This panel closes the rear of a small driverless cart above its sensor slot and carries the rear controls. Heights are from the floor, x from the centreline, positive to the vehicle's left.

- Outside width 450, vertical corners of 50 mm radius.
- It meets 1.5 mm mild steel side panels edge to edge, 60 mm ahead of the rear face, with no visible step.
- Slot below: top at 119. Deck above: underside at 357.
- Main switch at x 120 and brake handle at x 0: 22 mm barrels, at heights 296 and 246.
- Charging socket at x 68 and stop button at x -60: 16 mm barrels, height 296.
- These four are twisted or pulled in use and have key lugs to IEC 60947-5-1.
- Antenna with M6 stud at x -120, height 296. A 4.2 mm lamp lead enters at x 20, height 124.
- Dry indoor use, visible surface, 200 a year.

The panel has to look like part of one continuous skin and hold fittings that people twist. I make it from 1.5 mm DC01, the same thickness as the side panels, so that the butt seams can be welded and ground flush. It is laser cut flat, its two corners are rolled to 50 mm, and it is powder coated after welding.

Past each corner 10 mm of straight flank remains, which keeps the seam off the curve. The panel is 238 mm high, from slot to deck.

All openings lie in the flat rear face, so they are cut in the blank and rolling doesn't distort them. The 22.3 mm holes have a notch 3.2 wide and the 16.2 mm holes one 1.7 wide, both at the top. The lugs sit in them, so a fitting can't turn when its nut loosens. The antenna gets a plain 6.6 mm hole and the lamp lead one of 4.5 mm.

The part in OpenSCAD (millimetres):

```openscad
// Rear shell. The rear face above its sensor slot.

$fn = 192;

WIDTH = 450;
LENGTH = 680;
HEIGHT = 360;
CORNER_R = 50;
THIN = 1.5;
PLATE = 3;
CLEAR = [[3, 3.4], [4, 4.5], [5, 5.5], [6, 6.6], [8, 9]];  // clearance holes, ISO 273 medium
RIM_Z = HEIGHT - PLATE;
SLOT_Y = 280;
SLOT_Z = 81;
SLOT_H = 38;
SLOT_TOP = SLOT_Z + SLOT_H;
SEAM_Y = SLOT_Y;  // the butt seams with the side panels are ground flush
HOLE_22 = 22.3;  // IEC 60947-5-1 mounting holes
HOLE_16 = 16.2;
NOTCH_22 = [3.2, 24.1];  // width, overall height of the hole
NOTCH_16 = [1.7, 17.9];
// fittings of the rear face
REAR_Z = 296;
SWITCH_X = 120;
CHARGE_X = 68;
ANTENNA_X = -120;
REAR_STOP_X = -60;
RELEASE_Z = 246;
STRIP_LEAD = [20, SLOT_TOP + 5];
STRIP_HOLE = 4.5;

module rounded_rectangle(width, length, r) {
    offset(r = r)
        square([width - 2 * r, length - 2 * r], center = true);
}

// A mounting hole with its notch toward +y.
module keyed_hole(d, notch) {
    circle(d = d);
    translate([-notch[0] / 2, 0])
        square([notch[0], notch[1] - d / 2]);
}

// The body's wall, between two places along y.
module wall_section(start, end) {
    intersection() {
        difference() {
            rounded_rectangle(WIDTH, LENGTH, CORNER_R);
            rounded_rectangle(WIDTH - 2 * THIN, LENGTH - 2 * THIN, CORNER_R - THIN);
        }
        translate([-WIDTH, start])
            square([2 * WIDTH, end - start]);
    }
}

// The openings of the rear face, x across and y up.
module rear_holes() {
    for (place = [[SWITCH_X, REAR_Z], [0, RELEASE_Z]])
        translate(place) keyed_hole(HOLE_22, NOTCH_22);
    for (place = [[CHARGE_X, REAR_Z], [REAR_STOP_X, REAR_Z]])
        translate(place) keyed_hole(HOLE_16, NOTCH_16);
    translate([ANTENNA_X, REAR_Z])
        circle(d = lookup(6, CLEAR));
    translate(STRIP_LEAD)
        circle(d = STRIP_HOLE);
}

difference() {
    translate([0, 0, SLOT_TOP])
        linear_extrude(height = RIM_Z - SLOT_TOP)
            wall_section(SEAM_Y, LENGTH);
    translate([0, LENGTH, 0])
        rotate([90, 0, 0])
            linear_extrude(height = LENGTH)
                rear_holes();
}
```
